Cell builders may push a 4 mm round magnetic switch down a slot in the gripper's front. We want a small stop that can be locked anywhere in that slot, so that a new switch goes back to the old one's depth.

Taking the slot's axis as datum, the slot is round, 4.3 in diameter, and open to the front through a mouth 3 wide. The stop goes in from the top end. It is locked from the front with a small key, and nothing may stand out of the housing's front face, 6 mm in front of the slot's axis. The only load is a light push from the switch. The slot is hard-anodised aluminium, in a dry place. One goes into each gripper, so 600 a year.

A round pin that carries its own locking screw does this with no hole in the slot. The pin is 4.2 in diameter, so it slides freely in the 4.3 slot but can't leave through the 3 mm mouth.

An M2 thread goes straight across it. A set screw 4 long bears on the back of the slot and jacks the pin forward against the lips of the mouth, where it holds by friction. The screw is shorter than the pin's diameter, so its socket end stays within the pin, 4 mm behind the housing's front face.

The length of 7.5 leaves metal on both sides of the thread and keeps the pin from tipping. It is turned from 6061-T6 rod, which is non-magnetic and so doesn't disturb the switch, then tapped and anodised black. Both ends have a 0.4 chamfer to start it in the slot.

The part in CadQuery (millimetres):

```python
"""Slot stop. Its axis is z; its set screw goes in from +x."""

import cadquery as cq

M2 = (2, 0.4, 1.6)
SLOT_D = 4.3
STOP_LENGTH = 7.5
STOP_D = 4.2
STOP_CHAMFER = 0.4

stop = (
    cq.Workplane("XY")
    .circle(STOP_D / 2)
    .extrude(STOP_LENGTH / 2, both=True)
    .faces("<Z or >Z")
    .edges()
    .chamfer(STOP_CHAMFER)
)
screw_hole = cq.Workplane("YZ").circle(M2[0] / 2).extrude(SLOT_D / 2, both=True)

result = stop.cut(screw_hole)
```
